Each rocker arm of a warehouse robot's suspension swings on a 20 mm pin held between two identical supports. Please design that support. We use eight per robot, 1,600 a year, front and rear alike.

Take the pin's axis as zero, with x toward the robot's middle. The base plate's top lies 57 mm below. The arm with its bush flanges is 25 mm wide and sits between the pair. A small keeper plate locks the pin from the outside with two M5 screws, at x 21.9, 6.4 below the axis, and at x 6.4, 21.9 below. At the rear, a castor's opening in the base plate comes to within x = 6, and a 6 mm cross wall stands from x = 6 to 12, its top 40 mm below the pin. The fully laden robot, badly loaded, puts 3.1 kN upward on one pin. At the rear the castor carries 69% of that, 2.15 kN, and as it swivels its wheels stand up to 72 mm inboard of the arm's middle. The two supports' middles are 35.8 mm apart, so the inner one takes up to 3.1/2 + 2.15 × 72/35.8 = 5.9 kN upward, and the outer one 2.8 kN downward.

The castor's opening rules out a foot under the pin. The foot therefore stands from x = 12 to 56, and the head leans out over it. A step at 40 mm below the pin sits on the cross wall and is welded to it, which then helps at the rear; without that weld the upward load would lift the inner support's step off the wall. At the front the step simply hangs free, and one shape serves everywhere.

I laser cut it from 10 mm S235, with a tab that drops into the base plate for welding. At the level of the step the section is 37 mm wide, and the pin acts 31 mm from its middle: 5,900 × 31/2,280 = 80 MPa of bending plus 16 MPa of direct stress, under half of the steel's 235 MPa yield even without the wall's help. The head's 19 mm radius leaves 9 mm of steel round the pin. Both bores of a pair are reamed in line after welding, because welding would tilt them. Every piece gets the two M5 threads, though only the outer one of a pair uses them.

The part in build123d (millimetres):

```python
"""Pivot lug. The pin's axis is the origin and y points up; x points away from the robot's middle, so the brief's x is -x here.
It leans toward its end of the robot; at the rear its step is welded to the cross wall, here called the bulkhead."""

import math
from build123d import *

ADD, CUT = Mode.ADD, Mode.SUBTRACT
LOW = (Align.CENTER, Align.CENTER, Align.MIN)


def polar(radius, count, first=0, centre=(0, 0)):
    turns = [math.radians(first + k * 360 / count) for k in range(count)]
    return [(centre[0] + radius * math.cos(a), centre[1] + radius * math.sin(a)) for a in turns]


SILL_Z = 25
BASE_T = 8
FLOOR_Z = SILL_Z + BASE_T
RIB_T = 6
TAB_L = 30
TAB_H = 7
BULKHEAD_X = 231
LEDGE_Z = 50
WHEEL_D = 180
AXLE_Z = WHEEL_D / 2
REAR_PIVOT_X = 240
PIN_D = 20
LUG_T = 10
LUG_R = 19
LUG_HEEL = 56
LUG_BROW = 26
LUG_TAB = 34
KEEPER_SCREWS = [(-11, -20), (11, -20)]
KEEPER_TURN = 45


def rods(d, z0, z1, places=((0, 0),), mode=ADD, plane=Plane.XY):
    with Locations(*[plane.location * Pos(x, y, z0) for x, y in places]):
        Cylinder(d / 2, z1 - z0, align=LOW, mode=mode)


def holes(d, z0, z1, places=((0, 0),), plane=Plane.XY):
    rods(d, z0, z1, places, CUT, plane)


def outline(points, radius=0):
    with BuildSketch() as shape:
        area = sum(a[0] * b[1] - a[1] * b[0] for a, b in zip(points, [*points[1:], points[0]]))
        Polygon(*(points if area > 0 else points[::-1]), align=None)
        if radius:
            fillet(shape.vertices(), radius)
    return shape.sketch


def spread(place, points, z=0, down=False):
    return [place * Pos(x, y, z) * Rot(180 * down, 0, 0) for x, y in points]


def flat(places):
    return [tuple(place.position)[:2] for place in places]


LUG_THREADS = flat(spread(Rot(0, 0, -KEEPER_TURN), KEEPER_SCREWS))

foot, step, toe = FLOOR_Z - AXLE_Z, LEDGE_Z - AXLE_Z, BULKHEAD_X - RIB_T / 2 - REAR_PIVOT_X
with BuildPart() as lug:
    with BuildSketch():
        add(outline([(-LUG_HEEL, foot), (toe, foot), (toe, step), (toe + RIB_T, step), *polar(LUG_R, 1, -36), (0, LUG_R), (-LUG_BROW, LUG_R)]))
        Circle(LUG_R)
        with Locations((-LUG_TAB, foot - TAB_H / 2)):
            Rectangle(TAB_L, TAB_H)
    extrude(amount=LUG_T / 2, both=True)
    holes(PIN_D, -LUG_T, LUG_T)
    holes(5, -LUG_T, LUG_T, LUG_THREADS)

result = lug.part
```
